Neighbouring elements of a braking resistor are joined in series by a short conductor between two flat terminal tabs.

- The tabs lie in one plane, 12 mm wide, each with an M5 bolt. The bolts are nominally 24.7 mm apart.
- Fired ceramic parts shift each bolt by up to 1 mm along the line between them.
- It is clamped flat under an 11 mm conical washer and a nut at each end.
- Current: 17 A rms, with pulses of 78 A for 2 s.
- It works near wire at up to 500 °C, in air.
- 7,500 a year.

The tabs are coplanar, so the conductor can be a plain flat strip with no bends: 42 × 12 × 1.2 mm, pierced and cropped from slit stock. Its width matches the tabs.

430 stainless withstands the heat where copper would scale. Its higher resistance matters little over this length: beside a bolt 7.8 mm² remains, which is 2.2 A/mm².

Both holes are slots, 7.5 × 5.5 mm, with their centres 24.7 mm apart. They let each bolt move 1 mm either way along the strip, so the scatter of the ceramic does not strain the tabs. Nearly 5 mm of metal remains beyond each slot.

CAD program (CadQuery, mm):

```python
"""Link."""

from math import hypot
import cadquery as cq

TUBE_PITCH = 70
STAGGER = 36
STRIP_W, STRIP_T = 12, 1.2  # the link and the tabs alike
TAB_HOLE = 27
LINK_SPAN = hypot(TUBE_PITCH, STAGGER) - 2 * TAB_HOLE
LINK_L, LINK_PLAY = 42, 2
CLEAR = {3: 3.4, 4: 4.5, 5: 5.5, 6: 6.6}

link = (
    cq.Workplane("XY")
    .rect(LINK_L, STRIP_W)
    .extrude(STRIP_T)
    .pushPoints([(-LINK_SPAN / 2, 0), (LINK_SPAN / 2, 0)])
    .slot2D(LINK_PLAY + CLEAR[5], CLEAR[5])
    .cutThruAll()
)

result = link
```
